- Holds the set screw that pushes a gearbox and its plate, about 25 kg, sideways over a cast shelf when gear backlash is set. Other screws lock the plate afterwards.
- Datum: an M12 thread in the shelf at x = 0, y = 0, with z = 0 on the shelf. It is 18 mm deep and free for this part.
- The plate's edge lies at y = -20 and is 15 mm thick. It is straight up to x = 17.
- A motor later hangs over the place, from z = 45 upward, as far as x = 5. The set screw should still be reachable from above.
- A wall begins at x = 32.
- Push: up to 2 kN from an M8 screw.
- One per machine, 200 machines a year.

The set screw must meet the plate's edge at mid-thickness and stay clear of the motor. An M8 thread therefore runs through the block at x = 16, z = 8, beyond the motor's edge and with its centre still on the straight part of the plate.

The block is 40 × 30 × 16 mm, sawn from S235 flat bar, and ends 5 mm short of the wall. A 13.5 mm hole takes one M12 screw into the shelf. About 5 mm of metal remains between that hole and the M8 thread.

At a moderate 40 kN preload and 0.12 friction, the M12 screw resists 4.8 kN of straight sliding, more than twice the 2 kN push. But the push acts 16 mm beside that screw, so it also turns the block with 32 N·m. The clamping force spreads over a ring of about 13.5 to 30 mm diameter under the block; at its mean radius of 11 mm, friction resists about 53 N·m. On the set screw's side of the ring, push and turn load the friction in the same direction, so they add: 0.42 + 0.60 = 1.02 of the grip. 40 kN is therefore just too little. The M12 screw must be of class 10.9, on a hardened washer that spares the soft block, and tightened to about 120 N·m. That gives 60 kN, of which push and turn take 0.28 + 0.40 = 0.68, a reserve of about 1.5. The thread is 30 mm long, so the set screw is well guided. The block is tumbled and blackened.

The model, in CadQuery:

```python
"""Jack block. Its screw pushes the drive plate toward the rack to set the backlash; the plate's four screws then hold the setting."""

import cadquery as cq

SHELF_HOLE_X = (-633, -488)
PLATE_SLOT_W = 13.5
JACK_BLOCK, JACK_X = (40, 30, 16), -472

JACK_SCREW_X = JACK_X - SHELF_HOLE_X[1]

block = (
    cq.Workplane("XY")
    .box(*JACK_BLOCK, centered=(True, True, False))
    .translate((JACK_SCREW_X / 2 - 1, 0, 0))
    .faces(">Z")
    .workplane(origin=(0, 0, 0))
    .hole(PLATE_SLOT_W)
    .faces(">Y")
    .workplane(origin=(JACK_SCREW_X, 0, JACK_BLOCK[2] / 2))
    .hole(8)
)

result = block
```
